Design the grey claws that finish the right hand of a toy dinosaur, 50,000 a year. They lie on the arm's outer face at the wrist, where a single six-sided hole, 3.6 mm across flats with corners fore and aft, runs through the arm's 4 mm thickness; they must point down and forward and not turn when a child pulls at them. Outward and ahead there is free room, the hand grips nothing, and the toy must pass the sharp-point rules of EN 71.

There is one hole and the claws must not turn, so the peg is six-sided as well. It is 3.69 mm across flats, which gives 0.09 mm of interference, and 4 mm long, so it fills the hole without standing out at the back.

Two curved claws grow from a round hub of 8.8 mm. They are 2.3 mm thick, with a narrower ridge that brings them to 3 mm and gives them a bevelled look. Their tips have a radius of 0.5 mm in outline. Only the outer edges are broken: those at the flat back are square, and a finger can reach them where the tips stand out past the arm. Whether that passes the sharp-point test is still to be tried on mouldings.

The piece is a small ABS injection moulding, parted at its flat back. Claws and hub form in one half and the peg in the other, with no slides.

CAD program (build123d, mm):

```python
"""Right hand claw.

X runs forward, Y up and Z outward. The origin is on the wrist's axis in the toy's mid-plane, so the arm's outer face lies at Z = 52.
Outlines are given forward of the hip and above the floor, and then moved to the wrist.
"""

import cmath
import math
from build123d import *

DRAFT = 1.5
GRIP = 0.09  # of a peg across the flats of its six-sided socket; the steel of each is cut to fit at the tool trial
S = "smooth"  # marks a point that an outline curves through; a number in its place is a corner's radius
ARM_W = (48, 52)
WRIST = (109, 158.5)
HAND = [(108, 157), (113, 153.6), (111.8, 151.5), (114.7, 147.5, S), (116.5, 139.5, 0.5), (119.3, 149, S), (117.8, 155.6, 0.5), (121.3, 152.5, S), (126.6, 144, 0.5), (125.7, 152.5, S), (121.3, 159.6), (119, 158.4), (112, 161)]
HAND_RIDGE = [(110, 157.3), (114.6, 153.9), (113.5, 151.6), (115.8, 148, S), (116.8, 143.6, 0.3), (118.1, 149, S), (116.4, 157.2, 0.6), (122, 153.6, S), (125.3, 148.3, 0.3), (124.5, 152.4, S), (120.9, 158.1), (119, 157.2), (112, 159.6)]


def polar(at, length, angle):
    return at[0] + length * math.cos(math.radians(angle)), at[1] + length * math.sin(math.radians(angle))


def hexagon(at, flats, turn=0):
    return [(*polar(at, flats / math.sqrt(3), turn + 60 * k), 0.3) for k in range(6)]


def around(items):
    return zip(items[-1:] + items[:-1], items, items[1:] + items[:1])


def mitre(a, b, c):
    """The way that corner b moves when both its edges move 1 to the left."""
    n, m = 1j * (b - a) / abs(b - a), 1j * (c - b) / abs(c - b)
    return (n + m) / (1 + (n / m).real)


def corners(outline):
    """The outline's corners, anticlockwise, each with the radius that its edges have room for; inside corners count negative."""
    if sum(a[0] * b[1] - a[1] * b[0] for a, b, _ in around(outline)) < 0:
        outline = outline[::-1]
    points, wanted = [complex(*p[:2]) for p in outline], [p[2] if len(p) > 2 else 0.8 for p in outline]
    bend = lambda a, b, c: cmath.phase((c - b) / (b - a))
    reach = lambda a, b, c: min(abs(b - a), abs(c - b)) / 2
    points = [b - (r == S) * mitre(a, b, c) * reach(a, b, c) * math.tan(bend(a, b, c) / 4) for (a, b, c), r in zip(around(points), wanted)]
    return [(three[1], math.copysign(min(500 if r == S else r, reach(*three) / math.tan(abs(bend(*three)) / 2)), bend(*three))) for three, r in zip(around(points), wanted) if abs(bend(*three)) > 0.002]


def contour(outline, level, inset=0):
    """The outline as lines and arcs at a level."""
    rows, arcs, edges = corners(outline), [], []
    spot = lambda p: (p.real, p.imag, level)
    for (a, _), (b, r), (c, _) in around(rows):
        u, v, sign = (b - a) / abs(b - a), (c - b) / abs(c - b), math.copysign(1, r)
        radius, half, b = max(sign * (r - inset), 0.1), abs(cmath.phase(v / u)) / 2, b + inset * mitre(a, b, c)
        arcs.append((b - u * radius * math.tan(half), b + (v - u) / abs(v - u) * radius * (1 / math.cos(half) - 1), b + v * radius * math.tan(half)))
    for _, arc, following in around(arcs):
        edges.append(Edge.make_three_point_arc(*map(spot, arc)))
        if abs(following[0] - arc[2]) > 1e-6:
            edges.append(Edge.make_line(spot(arc[2]), spot(following[0])))
    return Wire(edges, sequenced=True)


def tapers(foot, top, mid, edge, draft):
    """Levels and insets of a drafted feature that is widest at mid, or else at its foot, and has its top edge broken."""
    mid, slope = foot if mid is None else mid, math.tan(math.radians(draft))
    shoulder = top - math.copysign(edge, top - foot)
    levels = [foot, *[mid] * ((mid - foot) * (shoulder - mid) > 1e-6), shoulder]
    return [(z, abs(z - mid) * slope) for z in levels] + [(top, abs(shoulder - mid) * slope + 0.8 * edge)] * bool(edge)


def pad(outline, foot, top, mid=None, edge=0, draft=DRAFT, inset=0):
    """An outline extruded with draft."""
    return Solid.make_loft([contour(outline, z, inset + d) for z, d in tapers(foot, top, mid, edge, draft)], ruled=True)


def turned(at, profile):
    """A profile of radii and levels, revolved about a place."""
    face = Face(Wire.make_polygon([(at[0] + r, at[1], z) for r, z in profile]))
    return Solid.revolve(face, 360, Axis((*at, 0), (0, 0, 1)))


def boss(at, d, foot, top, mid=None, edge=0, draft=DRAFT):
    return turned(at, [(0, foot), *((d / 2 - inset, z) for z, inset in tapers(foot, top, mid, edge, draft)), (0, top)])


def own(at, turn=0):
    """The workplane that puts a piece's origin at a place of the side view."""
    return Plane(Location((*at, 0), turn).inverse())


back = ARM_W[1]
with BuildPart(own(WRIST)) as part:
    add([pad(HAND, back, back + 2.3, edge=0.5), pad(HAND_RIDGE, back + 1.5, back + 3, edge=0.25), boss(WRIST, 8.8, back, back + 3.3, edge=1.4)])
    add(pad(hexagon(WRIST, 3.6 + GRIP), back, ARM_W[0], draft=0, edge=0.3))

result = part.part
```
